The arms of a reception robot are smooth, white and hollow, and guests will grab them. This is the piece from shoulder to elbow. Datum: the shoulder's axis on the arm's inner face, y outward.

- Shaft flange: 64 mm across, against the inner face, with three M6 screws on a 50 mm circle and a 19.7 mm pilot.
- A steel nut plate, 62 mm across and 6 mm thick, lies behind that face, inside the arm. A tongue on it, 16 mm wide, reaches 70 mm down from its middle. It has M6 threads to match, and two M4 threads on a 44 mm circle that hold it before the shaft is fitted.
- Elbow piece: meets the arm 131 mm below the axis. Its spigot has round ends, is 63.5 x 35.5 mm and 10 mm long, and is centred at y = 41.
- The robot's body lies 4 mm inward of the inner face.
- Loads: 250 N downward from a leaning guest; 36 N m at the flange from a pull at the hand.
- One shape for left and right; 300 a year.

A hollow, rounded piece without a seam, 300 times a year, does not pay for an injection mould with cores. I rotomould it in PA6 as a closed shell with a 5 mm wall, then rout and drill the openings and paint it.

The inner side is flat, so the wall is clamped between flange and nut plate. Over a 62 mm disc with a 20 mm hole, 36 N m presses with at most 1.6 MPa, which the plastic stands.

The nut plate has to get inside. The slot for the elbow's spigot, 64 x 36 mm, is just long enough for its 62 mm, so no extra opening is needed. Two countersunk M4 holes fix the plate; their heads lie flush under the shaft's flange.

Front and back are alike, so the same arm fits both shoulders.

CAD program (CadQuery, mm):

```python
"""Upper arm. The same piece on both sides; its nut plate goes in through the elbow's slot."""

import math
import cadquery as cq

ARM_WALL = 5
ELBOW_TOP = -131
ELBOW_Y = 41
UPPER_ARM_ROWS = [(-142, 33, 19, 63, 2.3), (ELBOW_TOP, 42, 12, 70, 2.3), (-118, 47, 8, 72, 2.3), (-88, 51, 0, 72, 2.3), (-48, 56, -14, 69, 2.3), (-4, 57, -28, 63, 2.3),
                  (22, 54, -31, 55, 2.2), (40, 44, -27, 43, 2.1), (52, 29, -17, 29, 2), (57, 14, -6, 16, 2), (58, 4, 2, 8, 2)]
ELBOW_SLOT_L = 64
ELBOW_SLOT_W = 36
CLEAR = {3: 3.4, 4: 4.5, 5: 5.5, 6: 6.6, 8: 9}  # ISO 273 medium
SUNK = {3: 6.72, 4: 8.96, 5: 11.2}  # ISO 10642 heads
ARM_PCD = 50
ARM_PILOT_D = 20
ARM_PLATE_PCD = 44
FAR = 600


def sin(degrees):
    return math.sin(math.radians(degrees))


def cos(degrees):
    return math.cos(math.radians(degrees))


def circle_of(d, count, first=0):
    return [(d / 2 * cos(first + 360 * k / count), d / 2 * sin(first + 360 * k / count)) for k in range(count)]


ARM_FLAT = cq.Plane(origin=(0, 0, 0), xDir=(0, 0, -1), normal=(0, -1, 0))
CENTRE = [(0, 0)]


def blend(rows, parts):
    """Each step between two rows cut into parts, on curves that pass through the rows and never overshoot them."""
    steps = [math.hypot(b[0] - a[0], max(abs(v - u) for u, v in zip(a[1:], b[1:]))) for a, b in zip(rows, rows[1:])]
    rates = [[(v - u) / h for u, v in zip(a, b)] for a, b, h in zip(rows, rows[1:], steps)]
    slopes = [rates[0], *([2 * p * q / (p + q) if p * q > 0 else 0 for p, q in zip(a, b)] for a, b in zip(rates, rates[1:])), rates[-1]]
    out = []
    for k, h in enumerate(steps):
        for t in (i / parts for i in range(parts)):
            out.append([(1 + 2 * t) * (1 - t) ** 2 * a + t * (1 - t) ** 2 * h * p + t * t * (3 - 2 * t) * b + t * t * (t - 1) * h * q for a, b, p, q in zip(rows[k], rows[k + 1], slopes[k], slopes[k + 1])])
    return out + [list(rows[-1])]


def oval(angle, fullness):
    """A point of the unit oval: fullness 2 is a circle, more is squarer."""
    r = (abs(cos(angle)) ** fullness + abs(sin(angle)) ** fullness) ** (-1 / fullness)
    return r * cos(angle), r * sin(angle)


def arm_ring(z, half, inner, outer, fullness, count=24):
    return [cq.Vector(u * half, (inner + outer + v * (outer - inner)) / 2, z) for u, v in (oval(270 + 360 * k / count, fullness) for k in range(count))]


def closed(points):
    return cq.Edge.makeSpline(points, periodic=True, parameters=list(range(len(points) + 1)))


def skin(rings, wall=0):
    """A smooth solid through level rings of points; with a wall, the room that lies so far under its surface."""
    if wall:
        last, inner = len(rings) - 1, []
        for k, ring in enumerate(rings):
            below, above = rings[max(k - 1, 0)], rings[min(k + 1, last)]
            normals = []
            for i, p in enumerate(ring):
                rise = sum((v.normalized() for v in (p - below[i], above[i] - p) if v.Length > 0), cq.Vector())
                normals.append((ring[(i + 1) % len(ring)] - ring[i - 1]).cross(rise).normalized())
            points = [p - n * wall for p, n in zip(ring, normals)]
            if k in (0, last):
                level = ring[0].z + wall if k == 0 else sum(p.z for p in points) / len(points)
                points = [cq.Vector(p.x, p.y, level) for p in points]
            inner.append(points)
        rings = inner
    return cq.Solid.makeLoft([cq.Wire.assembleEdges([closed(ring)]) for ring in rings])


def upper_arm_form(wall=0):
    room = cq.Workplane("XY").box(FAR, FAR, FAR, centered=(True, False, False)).translate((0, wall, ELBOW_TOP + wall))
    return cq.Workplane(obj=skin([arm_ring(*row) for row in blend(UPPER_ARM_ROWS, 3)], wall)).intersect(room)


ARM_PLATE_SCREWS = circle_of(ARM_PLATE_PCD, 3, 60)[::2]

elbow_slot = (
    cq.Workplane("XY", origin=(0, ELBOW_Y, ELBOW_TOP))
    .slot2D(ELBOW_SLOT_L, ELBOW_SLOT_W)
    .extrude(ARM_WALL + 1, both=True)
)

arm = (
    upper_arm_form()
    .cut(upper_arm_form(ARM_WALL))
    .cut(elbow_slot)
    .copyWorkplane(cq.Workplane(ARM_FLAT))
    .pushPoints(circle_of(ARM_PCD, 3))
    .hole(CLEAR[6], ARM_WALL + 1)
    .pushPoints(CENTRE)
    .hole(ARM_PILOT_D, ARM_WALL + 1)
    .pushPoints(ARM_PLATE_SCREWS)
    .cskHole(CLEAR[4], SUNK[4], 90, ARM_WALL + 1)
)

result = arm
```
